- Closes a battery compartment in a robot's side. Open, it lies level and serves as a shelf for the pack.
- Datum: the hinge axis, along the compartment's lower edge.
- The compartment's walls measure 270 over their outer faces. Each has an 8 mm shoulder screw on the axis and another 40 above it.
- The mouth's plane is 12 outboard of the axis. A 6 foam seal, from 6 to 303 up, is to be squeezed to 4.
- A side panel starts 322 up.
- A quarter-turn lock with a 19 × 16 double-D body sits 272 up.
- Two runners are welded to the inside, 100 to each side of the middle. A 13 kg pack slides on them, up to 280 out.
- Rain and spray, opened daily by hand; 300 a year.

The shelf load sets the shape. A pack's 128 N at 280 makes 36 N m, and two stays at a radius of 40 each hold 446 N. Separate chains or struts would dangle in the pack's way, so the stays are part of the door. Its side flanges widen at the bottom into quadrants with curved slots, and the slots' ends stop on the upper screws. On 8 × 2 of sheet that is 28 MPa.

I laser-cut it from 2 mm 5052, which bends well, takes the runners' welds and is light on the hand. It is 276 wide, so each flange clears its wall by 1. The face stands 16 from the axis, which squeezes the foam to 4. The slots run 2° past shut, so the foam and not a screw sets the closed door. The top ends at 320, with a notch for the fingers.

The model, in FreeCAD:

```python
"""Battery door. About its pivot. Open, it lies level, with the ends of its two slots on the stay pins."""

import FreeCAD as App
import Part
from FreeCAD import Vector
from math import cos, degrees, radians, sin, sqrt, tan

DECK_Z = 590
RAIL_H = 80
RAIL_Z = DECK_Z - RAIL_H
BAY_Y = 130
BAY_Z = 174
BULKHEAD_T = 5
BAY_OUT = BAY_Y + BULKHEAD_T
DOOR_OPEN = 90
DOOR_T, DOOR_Y, DOOR_SWING = 2, BAY_OUT + 3, 16
DOOR_PIVOT, STAY_R, PIVOT_HOLE = (310, BAY_Z + DOOR_SWING), 40, 8.3  # x, z; the stay's pin stands above the pivot
LOCK_Z = 462
LOCK_D = 19
LOCK_FLATS = 16


def outline(corners):
    """A polygon; a third number rounds that corner."""
    points = [Vector(c[0], c[1], 0) for c in corners]
    bends = []
    for i, corner in enumerate(corners):
        point = points[i]
        if len(corner) == 3:
            r = corner[2]
            a = (points[i - 1] - point).normalize()
            b = (points[(i + 1) % len(points)] - point).normalize()
            half = a.getAngle(b) / 2
            setback = r / tan(half)
            middle = point + (a + b).normalize() * (r / sin(half) - r)
            bends.append((point + a * setback, middle, point + b * setback))
        else:
            bends.append((point, None, point))
    edges = []
    for i, (start, middle, end) in enumerate(bends):
        edges.append(Part.LineSegment(bends[i - 1][2], start).toShape())
        if middle is not None:
            edges.append(Part.Arc(start, middle, end).toShape())
    return Part.Face(Part.Wire(edges))


def both_sides(half):
    """The corners of an outline that is symmetric about its upright axis."""
    return [*half, *[(-c[0], *c[1:]) for c in reversed(half)]]


def along_z(profile, z0, z1):
    """Extrudes a profile in (x, y)."""
    return profile.translated(Vector(0, 0, z0)).extrude(Vector(0, 0, z1 - z0))


def along_y(profile, y0, y1):
    """Extrudes a profile in (x, z)."""
    place = App.Placement(Vector(0, y0, 0), App.Rotation(Vector(1, 0, 0), 90))
    return profile.transformed(place.toMatrix()).extrude(Vector(0, y1 - y0, 0))


def along_x(profile, x0, x1):
    """Extrudes a profile in (y, z)."""
    place = App.Placement(Vector(x0, 0, 0), App.Rotation(Vector(1, 1, 1), 120))
    return profile.transformed(place.toMatrix()).extrude(Vector(x1 - x0, 0, 0))


def arc_slot(radius, start, end, width):
    """A slot with round ends along an arc about the origin; angles in degrees."""
    def at(r, angle, ahead=0):
        a = radians(angle)
        return Vector(r * cos(a) - ahead * sin(a), r * sin(a) + ahead * cos(a), 0)

    w, middle = width / 2, (start + end) / 2
    inner, outer = radius - w, radius + w
    return Part.Face(Part.Wire([
        Part.Arc(at(outer, start), at(outer, middle), at(outer, end)).toShape(),
        Part.Arc(at(outer, end), at(radius, end, w), at(inner, end)).toShape(),
        Part.Arc(at(inner, end), at(inner, middle), at(inner, start)).toShape(),
        Part.Arc(at(inner, start), at(radius, start, -w), at(outer, start)).toShape(),
    ]))


def lock_section(v, play=0):
    """Double D, 19 by 16, with upright flats, centred at height v."""
    r, w = (LOCK_D + play) / 2, (LOCK_FLATS + play) / 2
    h = sqrt(r**2 - w**2)
    a, b = Vector(w, v + h, 0), Vector(-w, v + h, 0)
    c, d = Vector(-w, v - h, 0), Vector(w, v - h, 0)
    return Part.Face(Part.Wire([
        Part.Arc(a, Vector(0, v + r, 0), b).toShape(),
        Part.LineSegment(b, c).toShape(),
        Part.Arc(c, Vector(0, v - r, 0), d).toShape(),
        Part.LineSegment(d, a).toShape(),
    ]))


face, top, flange, heel = DOOR_SWING + DOOR_T, RAIL_Z - DOOR_PIVOT[1], 12, STAY_R + 14
play = degrees((PIVOT_HOLE - 8) / 2 / STAY_R)
stay = arc_slot(STAY_R, 88, 90 + DOOR_OPEN - play, PIVOT_HOLE)

# bent sheet, inner radius DOOR_T
inside_x, inside_y = face - DOOR_T, DOOR_Y - DOOR_T
sheet = outline([(-heel, -DOOR_Y), (face, -DOOR_Y, 2 * DOOR_T), (face, DOOR_Y, 2 * DOOR_T), (-heel, DOOR_Y),
                 (-heel, inside_y), (inside_x, inside_y, DOOR_T), (inside_x, -inside_y, DOOR_T), (-heel, -inside_y)])
door = along_z(sheet, -DOOR_SWING, top)
side = outline([(face, -DOOR_SWING), (face, top), (-flange, top), (-flange, heel, 6), (-heel, heel, 34), (-heel, -DOOR_SWING, 8)])
door = door.common(along_y(side, -DOOR_Y, DOOR_Y))
door = door.cut(along_y(stay, -DOOR_Y, DOOR_Y))  # quadrant stays
door = door.cut(Part.makeCylinder(PIVOT_HOLE / 2, 2 * DOOR_Y, Vector(0, -DOOR_Y, 0), Vector(0, 1, 0)))
door = door.cut(along_x(outline(both_sides([(58, top - 14, 6), (74, top + 2)])), 0, face))  # finger notch
door = door.cut(along_x(lock_section(LOCK_Z - DOOR_PIVOT[1], 0.2), 0, face))

result = door.removeSplitter()
Part.show(result)
```
